The lid of a freezer box has a top panel and three skirts. This is the front one, which the user lifts to open the lid. It also fixes the angle of the two side skirts.

Measured from the underside of the top panel:
- the lid's finished lower edge is 21.6 mm down, with 0.1 mm paper folded round it;
- the side skirts butt against the rear face of this part; their outer faces are 132.3 mm apart at the panel, and each must lean in by 1.85°;
- the front of the base stands 4.3 mm behind this part's front face and must stay clear.

The lean makes the side skirts pinch the base by about 0.12 mm, so it has to repeat from box to box. Opening may take 5 N, upward, at the lower edge. Yearly need: 100,000.

The surest way to repeat an angle in glued board is to cut it into the piece that the others are lined up with. So this skirt is a trapezoid of 1.2 mm chipboard, 132.3 mm long at the top, with ends cut at 88.15°. The side skirts are glued with their outer faces flush with those ends, and so take up the 1.85° lean.

The die sets the angle once for every piece. An error of 0.1° moves the lower end by only 0.04 mm, a third of the pinch.

The height is 21.35 mm, which leaves 0.25 mm for glue and the folded paper. Behind the skirt, about 3 mm stays free to the base. The glued top edge has 132.3 x 1.2 = 159 mm², so 5 N puts about 0.03 MPa on it even without help from the wrap.

CAD program (CadQuery, mm):

```python
"""Front skirt. Its slanted ends set the lean of the side skirts.

Drawn upside down: the long edge at y = 0 (foot) is glued under the top panel, and +y runs down to the lid's lower edge (top).
"""

import math

import cadquery as cq

SIZE = 133  # cryobox footprint, for rack bays of 135 to 140
LID_DEPTH = 23
TOE = 1.85  # degrees; the side skirts lean in, clear the base's rim by 0.6, and pinch its walls by 0.12
BOARD = 1.2  # white-lined chipboard
PAPER = 0.1  # wraps and stay tape
GLUE = 0.05  # between the lid's boards
HINGE = 0.1  # woven tape
CEILING = PAPER + HINGE + BOARD  # the wraps are drawn flat over tapes and ears
LID_SIDE = SIZE / 2 - 3 * PAPER  # board, under stay, ear and wrap
SKIRT_FOOT = CEILING + GLUE
SKIRT_HEIGHT = LID_DEPTH - 2 * PAPER - SKIRT_FOOT

foot = LID_SIDE - GLUE
top = foot - SKIRT_HEIGHT * math.tan(math.radians(TOE))

result = (
    cq.Workplane("XY")
    .polyline([(-foot, 0), (foot, 0), (top, SKIRT_HEIGHT), (-top, SKIRT_HEIGHT)])
    .close()
    .extrude(BOARD)
)
```
